Behind the nose of a cleaning robot, an infrared receiver looks for the charging dock through an opening in the bumper; this part closes that opening against dust and hides the receiver. Seen from the front, the opening is 51 x 20 mm with 2.5 mm corners, narrowing by 3 degrees a side toward the inside. It is surrounded by a frame 55 x 24 mm whose back face is curved to a radius of 154.3 mm about the robot's upright axis. The bumper's outer face round the opening lies at a radius of about 158.7 mm; the opening's 51 x 20 mm are measured just in front of it, in a flat plane 160 mm ahead of that axis. The receiver's two lenses lie 8 mm either side of the middle, 146.5 mm ahead of that axis, and the bumper can be pushed 4 mm toward them. The part meets knocks from furniture and household cleaners. We need 100,000 a year.

The part has to pass infrared, look dark and survive knocks, which points to tinted polycarbonate, injection moulded. Cleaners are its weak spot: ammonia and strong alkalis attack it, and solvents craze it where it is under stress. So it must be moulded with little stress and glued without solvent, and glued windows still have to be tried with common household cleaners before release.

It goes in from behind, and its pane lies sunk in the opening, so flat furniture strikes the bumper and not the glued pane. A flange of 54.4 x 23.4 mm, curved to the frame's back face, gives a glue land about 2 mm wide all round. In front of it stands a pane of 49.8 x 18.8 mm, which leaves about 0.2 mm a side where the opening is narrowest.

The pane's face lies at a radius of 155.5 mm and its back at 153 mm, so the middle is an even 2.5 mm thick and does not distort the view. With the bumper fully pushed in, more than 2 mm remains to the lenses. The gate sits on the edge of the flange, where the frame hides its mark.

CAD program (CadQuery, mm):

```python
"""Bumper window."""

import cadquery as cq

Z_TOP = 75
BUMPER_R = 159
WINDOW_X, WINDOW_Z, WINDOW_R, FRAME_R = 25.5, (43, 63), 155.5, 154.3

ALONG = "XZ"  # sketches in (x, z), depth along -y


def window_block(y0, y1, grow=0):
    z0, z1 = WINDOW_Z
    return (
        cq.Workplane(ALONG)
        .workplane(offset=y0)
        .center(0, (z0 + z1) / 2)
        .rect(2 * (WINDOW_X + grow), z1 - z0 + 2 * grow)
        .extrude(y1 - y0)
        .edges("|Y")
        .fillet(2.5 + grow)
    )


def ring(outer_r, inner_r):
    return cq.Workplane("XY").circle(outer_r).circle(inner_r).extrude(Z_TOP)


pane = window_block(FRAME_R - 6, BUMPER_R, -0.6).intersect(ring(WINDOW_R, FRAME_R - 0.5))
window = (
    window_block(FRAME_R - 8, BUMPER_R, 1.7)
    .intersect(ring(FRAME_R - 0.02, FRAME_R - 1.3))
    .union(pane)
)

result = window
```
